A vacuum gripper has a hollow aluminium housing, open at both ends. At one end it needs a closure that keeps the vacuum in and lets the ejector's used air out. Positions count from the centre of the end face, y toward the gripping side.
- End face: 270 x 84 mm with 6 mm corners. Nothing may stick out past this outline except the screw heads at the end.
- M6 threads, 14 deep, at (±127, ±34), (0, -34) and (±24, 18).
- Five vacuum grooves at y = 31, up to 0.6 bar below atmosphere, must stay shut.
- The ejector's bay behind needs an outlet larger than the ejector's own 12 mm passage. The 2 mm gasket has an opening of 100 x 20 for it at (0, -8).
- The gasket must be pressed evenly. Cartons will knock against this end.

I mill it from 6061 flat bar, as a plain plate with the housing's outline, and powder-coat it. The inside stays flat, because the grooves are closed simply by pressing the gasket against an unbroken face.

Along the grooves the screws are up to about 100 mm apart, and between them the plate itself has to press the rubber. So it is 12 mm thick, which also stands up to knocks.

For the exhaust I drill a row of seven holes, 12 mm apart, at y = -8. They cover 79 mm and so fall within the gasket's opening. One large hole would let scraps of cardboard in. At 6.6 mm each, they add up to 7 × 34 = 238 mm², twice the ejector's 113. That is also the clearance size for the M6 screws, so a single drill makes all fourteen holes in one clamping.

The model, in CadQuery:

```python
"""Vent cap, lying on its outer face, with the gasket's side up. The centre of the end face is at (0, 56), so y is 56 more here than in the brief."""

import cadquery as cq

CLEAR = {3: 3.4, 4: 4.5, 5: 5.5, 6: 6.6, 8: 9, 10: 11, 12: 13.5, 16: 18, 20: 24}


def corners(width, height):
    return [(i * width / 2, j * height / 2) for i, j in ((1, 1), (-1, 1), (-1, -1), (1, -1))]


ADAPTER_T = 14
GRIPPER_W = 270
GRIPPER_H = 84
CAP_T = 12
CAP_SCREWS = [*((y, z + ADAPTER_T + GRIPPER_H / 2) for y, z in corners(GRIPPER_W - 16, GRIPPER_H - 16)), (0, ADAPTER_T + 8), (-24, 74), (24, 74)]
EJECTOR_Z = 48
EXHAUST = [(12 * k, EJECTOR_Z) for k in range(-3, 4)]

cap = (
    cq.Workplane("XY", origin=(0, ADAPTER_T + GRIPPER_H / 2, 0))
    .box(GRIPPER_W, GRIPPER_H, CAP_T, centered=(True, True, False))
    .edges("|Z")
    .fillet(6)
    .faces(">Z")
    .workplane(origin=(0, 0, CAP_T))
    .pushPoints(CAP_SCREWS + EXHAUST)
    .hole(CLEAR[6])
)

result = cap
```
